A lathe tool holder hangs on its post by a nut that the turner sets by hand; the nut's underside lands on the post's flat top and fixes the tool's height.

- It runs on an upright M10 x 1 stud that stands 41 mm above the holder.
- The post's top begins 9.4 mm from the stud's axis. At least 3 mm of flat underside should lie over it.
- The holder's other side is 16.5 mm from the axis and must not be passed.
- Above the nut come a wave washer (15.5 across, 1.8 high) and a lock nut (16 across flats, 8.4 high), jammed against it with a spanner.
- At least 20 mm of height setting must remain on the stud.
- It carries the holder's weight, about 9 N, and is turned with oily fingers.

Yearly need: 3,000.

Reach over the post sets the diameter. At 28 mm, with a 0.6 mm chamfer, the flat underside extends 13.4 mm from the axis and covers 4 mm of the post's top, while the rim stays 2.5 mm inside the holder's far side.

A thickness of 6.5 mm leaves 41 − 6.5 − 1.8 − 8.4 = 24.3 mm of stud for height setting, or 23.6 without the stud's end chamfer. Between its 0.4 mm countersinks the nut still has 5.7 mm of thread.

The weight is slight, so free-cutting steel will do, turned from bar and blackened. The underside is faced in the same clamping as the tapping, so it lands square on the post. A diamond knurl 0.3 deep gives oily fingers a grip, and the rim's chamfers take off its sharp ends.

The part in CadQuery (millimetres):

```python
"""Knurled nut."""

from math import sqrt
import cadquery as cq

STUD_D = 10
KNURLED_D, KNURLED_H, KNURLED_CHAMFER = 28, 6.5, 0.6
KNURL_TEETH, KNURL_ANGLE, KNURL_DEPTH = 64, 30, 0.3  # diamond knurl
COUNTERSINK = 0.4  # at the mouths of tapped holes

nut = (
    cq.Workplane("XY")
    .circle(KNURLED_D / 2)
    .circle(STUD_D / 2)  # tapped M10 x 1
    .extrude(KNURLED_H)
)
nut = nut.edges("%CIRCLE").edges(cq.selectors.RadiusNthSelector(-1)).chamfer(KNURLED_CHAMFER)
nut = nut.edges("%CIRCLE").edges(cq.selectors.RadiusNthSelector(0)).chamfer(COUNTERSINK)

# Diamond knurl, rolled on: 90 degree grooves of both hands
for hand in (1, -1):
    groove = (
        cq.Workplane("XY")
        .box(KNURL_DEPTH * sqrt(2), KNURL_DEPTH * sqrt(2), 2 * KNURLED_H)
        .rotate((0, 0, 0), (0, 0, 1), 45)
        .rotate((0, 0, 0), (1, 0, 0), hand * KNURL_ANGLE)
        .val()
    )
    grooves = (
        cq.Workplane("XY", origin=(0, 0, KNURLED_H / 2))
        .polarArray(KNURLED_D / 2, 0, 360, KNURL_TEETH)
        .eachpoint(lambda loc: groove.moved(loc), useLocalCoordinates=True)
    )
    nut = nut.cut(grooves)

result = nut
```
